- Joins a swinging boom to a yacht's mast.
- Datum: the mast's axis, at the height of a 2 mm dowel that enters the mast's wall from starboard.
- Mast: 8 mm tube, with a 2.2 mm cable lying along its front.
- Boom: its jaw ends in an upright barrel, 6 mm in diameter and 26.7 long, centred at z = 0 and 9 mm behind the mast's axis.
- A 2 mm pin runs through the barrel, with a 4 mm head below and a nut 4.4 mm across above.
- The boom swings 80 degrees to each side.
- The boom's lift tilts the barrel with 1.9 N m.
- Spray and sun.
- One per year.

The tilting moment decides the shape: two lugs, one at each end of the barrel, instead of one. Their middles are 32 mm apart, so 1.9 N m becomes 60 N on each. A lug is 6 mm wide and 5 high; beside its 2.3 mm pin hole that gives about 3 MPa in a straight pull. With the boom right out the 60 N pushes sideways, 3.6 mm from the lug's root: 216 N mm on a section modulus of 30 mm³ is about 7 MPa, still easy for PA12. Printing makes collar and lugs in one piece without tools.

The lugs' inner faces stand 27 mm apart, which leaves the barrel 0.15 mm at each end. A shallow groove, cut to 6.8 mm round the pin's axis, lets barrel, pin head and nut turn clear of the collar and leaves 1.5 mm of wall.

The collar is 46 mm long for a good hold on the mast, with an 8.2 mm bore eased at both ends. A 3 mm slot in front makes way for the cable. The dowel's hole at mid-height fixes height and heading.

The part in CadQuery (millimetres):

```python
"""Gooseneck collar."""

import cadquery as cq

COLLAR_BORE, COLLAR_OUTSIDE, COLLAR_GAP = 8.2, 12.4, 3
GOOSENECK_Z, GOOSENECK_REACH, LUG_HEIGHT = (483, 515), 9, 5
DOWEL_HOLE = 2.1
PIVOT_HOLE = 2.3

GOOSENECK_MIDDLE = sum(GOOSENECK_Z) / 2


def revolved(profile):
    """A body of revolution about z from (radius, height) corners."""
    return cq.Workplane("XZ").polyline(profile).close().revolve(360, (0, 0, 0), (0, 1, 0))


def cross_hole(x, d, length):
    return cq.Workplane("XY").center(x, 0).circle(d / 2).extrude(length / 2, both=True)


def mast_collar(height):
    return cq.Workplane("XY").circle(COLLAR_OUTSIDE / 2).extrude(height / 2, both=True)


def open_for_mast(collar, height):
    """Bores a collar, with a lead-in at each end and a hole for its dowel, and opens it in front for the cable."""
    r = COLLAR_BORE / 2
    length = COLLAR_OUTSIDE / 2 + 0.5
    mast = revolved([(0, -height / 2), (r + 0.4, -height / 2), (r, 0.4 - height / 2), (r, height / 2 - 0.4), (r + 0.4, height / 2), (0, height / 2)])
    gap = cq.Workplane("XY").box(length, COLLAR_GAP, height).translate((-length / 2, 0, 0))
    dowel = cq.Workplane("XZ").circle(DOWEL_HOLE / 2).extrude(-length)
    return collar.cut(mast).cut(gap).cut(dowel)


height = GOOSENECK_Z[1] - GOOSENECK_Z[0] + 14
part = mast_collar(height).cut(cross_hole(GOOSENECK_REACH, 6.8, height))
for z in GOOSENECK_Z:
    lug = (
        cq.Workplane("XY", origin=(GOOSENECK_REACH / 2, 0, z - GOOSENECK_MIDDLE))
        .slot2D(GOOSENECK_REACH + 6, 6)
        .extrude(LUG_HEIGHT / 2, both=True)
    )
    part = part.union(lug)
part = part.cut(cross_hole(GOOSENECK_REACH, PIVOT_HOLE, height))

result = open_for_mast(part, height)
```
